At the end of a robot arm, tools bolt to an ISO 9409-1-50-4-M6 face, and this part carries that face on the last joint's output. Measured back from the face, the output's 67.96 mm spigot ends at 29 mm, with twelve radial M2.5 threads at 36.5 mm and a 3 mm dowel 4 mm proud at 31.2 mm radius, midway between two of them; the fixed housing's 80 mm rim starts at 40 mm with a 75 mm recess to 41.5 mm, and a 0.5 mm slide ring and a 6.5 mm rubber band lie before it. Inside goes a 55 mm round circuit board, and an M8 socket and an M8 push button, both threaded M8x1, must be reached from the side. A tool may bend it with 62 N m, and tools are changed in a splashed kiosk.

Almost everything here is round and several fits are tight, so I turn it from 6061-T6 bar and mill and drill the rest. A casting would need machining all over anyway.

The standard fixes the front: a 63 mm pilot, a 31.5 mm recess 6 mm deep, four M6 on a 50 mm circle and a 6 mm pin hole. The M6 threads are 9.5 mm deep and their drill stops 3.5 mm short of the room behind, so no tool screw hole opens into the electronics.

That room is 56 mm across and has a ledge with three M2.5 threads for the board. The wall round it is 10.5 mm thick at the two side ports, enough for full M8x1 threads, and each port has a flat 16 mm spot face to seal on. At the back a 68 mm socket takes the spigot, and its 74 mm collar, with twelve countersunk holes, runs inside the housing's recess.

CAD program (FreeCAD, mm):

```python
"""Tool flange. The tool face looks up at z = 97, and the brief's distances run down from it."""

import FreeCAD as App
import Part
from FreeCAD import Vector
from math import cos, radians, sin, sqrt

FLANGE_FACE = 97
SLIDE_RING = 0.5
PIN = 3
PIN_PLAY = 0.1
SCREW_SINK = 0.2
PITCH = {2: 0.4, 2.5: 0.45, 3: 0.5, 4: 0.7, 6: 1, 8: 1.25}
TAP_DRILL = {2.5: 2.05, 3: 2.5, 4: 3.3, 6: 5, 8: 6.8}
CLEARANCE = {2.5: 2.9, 3: 3.4, 4: 4.5, 6: 6.6, 8: 9}
COUNTERSINK = 2.24  # ISO 10642 head, in diameters
DOWEL = 6
ISO_CIRCLE_R, ISO_RECESS_R, ISO_PILOT_R, ISO_DEPTH, ISO_ANGLES = 25, 15.75, 31.5, 6, (45, 135, 225, 315)
FLANGE_ROOM, FLANGE_ROOM_R, LEDGE, LEDGE_R = 83, 28, 82, 21.5  # the room inside, and the ledge for the tool board
TOOL_SCREW_R = 24.2
TOOL_SCREW_ANGLES = (100, 170, 340)
TOOL_THREAD = 5.2
PORT_Z = 75
PORT_FACE = 38.5
PORT_SPOT = 16
PORT_ANGLES = (270, 215)


class Small:
    """The three wrist joints."""
    r, front, band = 40, 57, 6.5
    collar_r, collar_length, socket_r, floor = 37, 8, 34, 4
    screw, seam_screws = 2.5, 12
    flange_top = 68

    band_back = front + SLIDE_RING
    next_face = band_back + band
    seam_z = (front + next_face) / 2
    collar_end = next_face - collar_length
    pin_r = socket_r - 2.8


UP, DOWN = Vector(0, 0, 1), Vector(0, 0, -1)


def polar(r, angle):
    return r * cos(radians(angle)), r * sin(radians(angle))


def spaced(count):
    return [(k + 0.5) * 360 / count for k in range(count)]


def axial(r, angles, z, way=DOWN):
    """Places for holes, each a point and the way the hole runs."""
    return [(Vector(*polar(r, a), z), way) for a in angles]


def radial(r, angles, z):
    """Places for holes that run toward the axis."""
    return [(Vector(*polar(r, a), z), Vector(*polar(-1, a), 0)) for a in angles]


def holes(places, d, depth):
    return [Part.makeCylinder(d / 2, depth, point, way) for point, way in places]


def blind_threads(places, m, depth):
    return holes(places, m, depth) + holes(places, TAP_DRILL[m], depth + 2 * PITCH[m])


def countersunk(places, m, depth):
    """Holes for ISO 10642 heads whose tops lie at the places."""
    mouth, shank = COUNTERSINK * m / 2 + 0.3, CLEARANCE[m] / 2
    heads = [Part.makeCone(mouth, shank - 0.1, mouth - shank + 0.1, point - way * 0.3, way) for point, way in places]
    return holes(places, 2 * shank, depth) + heads


def seam_places(s):
    return radial(s.collar_r - SCREW_SINK / 2, spaced(s.seam_screws), s.seam_z)


def pin_place(s):
    """The dowel in a spigot's end face, which clocks the seam before the screws go in."""
    return Vector(s.pin_r, 0, s.flange_top), UP


def tool_flange_profile():
    s = Small
    step = FLANGE_FACE - ISO_DEPTH
    edge, chamfer, fillet = 0.3, 0.5, 2
    outside = [(s.collar_r - edge, s.collar_end), (s.collar_r, s.collar_end + edge), (s.collar_r, s.next_face),
               (s.r, s.next_face), (s.r, step - fillet)]
    face = [(s.r - fillet, step), (ISO_PILOT_R, step),
            (ISO_PILOT_R, FLANGE_FACE - chamfer), (ISO_PILOT_R - chamfer, FLANGE_FACE),
            (ISO_RECESS_R + chamfer, FLANGE_FACE), (ISO_RECESS_R, FLANGE_FACE - chamfer),
            (ISO_RECESS_R, step), (0, step)]
    inside = [(0, FLANGE_ROOM), (LEDGE_R, FLANGE_ROOM), (LEDGE_R, LEDGE), (FLANGE_ROOM_R, LEDGE), (FLANGE_ROOM_R, s.flange_top),
              (s.socket_r, s.flange_top), (s.socket_r, s.band_back + 0.5), (s.socket_r + 0.5, s.collar_end)]  # a long lead-in, so that the spigot does not jam

    points = [Vector(x, 0, z) for x, z in face + inside + outside]
    middle = Vector(s.r - fillet + fillet / sqrt(2), 0, step - fillet + fillet / sqrt(2))
    corner = Part.Arc(points[-1], middle, points[0]).toShape()
    return Part.Face(Part.Wire(Part.makePolygon(points).Edges + [corner]))


PORTS = radial(PORT_FACE, PORT_ANGLES, PORT_Z)  # the tool socket and the guide button
PORT_THREAD = PORT_FACE - FLANGE_ROOM_R

flange = tool_flange_profile().revolve(Vector(0, 0, 0), UP, 360)
flange = flange.cut(countersunk(seam_places(Small), Small.screw, 4))
flange = flange.cut(blind_threads(axial(ISO_CIRCLE_R, ISO_ANGLES, FLANGE_FACE), 6, 9.5))
flange = flange.cut(holes(axial(ISO_CIRCLE_R, [0], FLANGE_FACE), DOWEL, ISO_DEPTH))
flange = flange.cut(holes([pin_place(Small)], PIN + PIN_PLAY, Small.floor + 1))
flange = flange.cut(blind_threads(axial(TOOL_SCREW_R, TOOL_SCREW_ANGLES, LEDGE, UP), 2.5, TOOL_THREAD))
flange = flange.cut(holes([(point, way * -1) for point, way in PORTS], PORT_SPOT, 2))
flange = flange.cut(holes(PORTS, 8, PORT_THREAD + 1))

result = flange.removeSplitter()
Part.show(result)
```
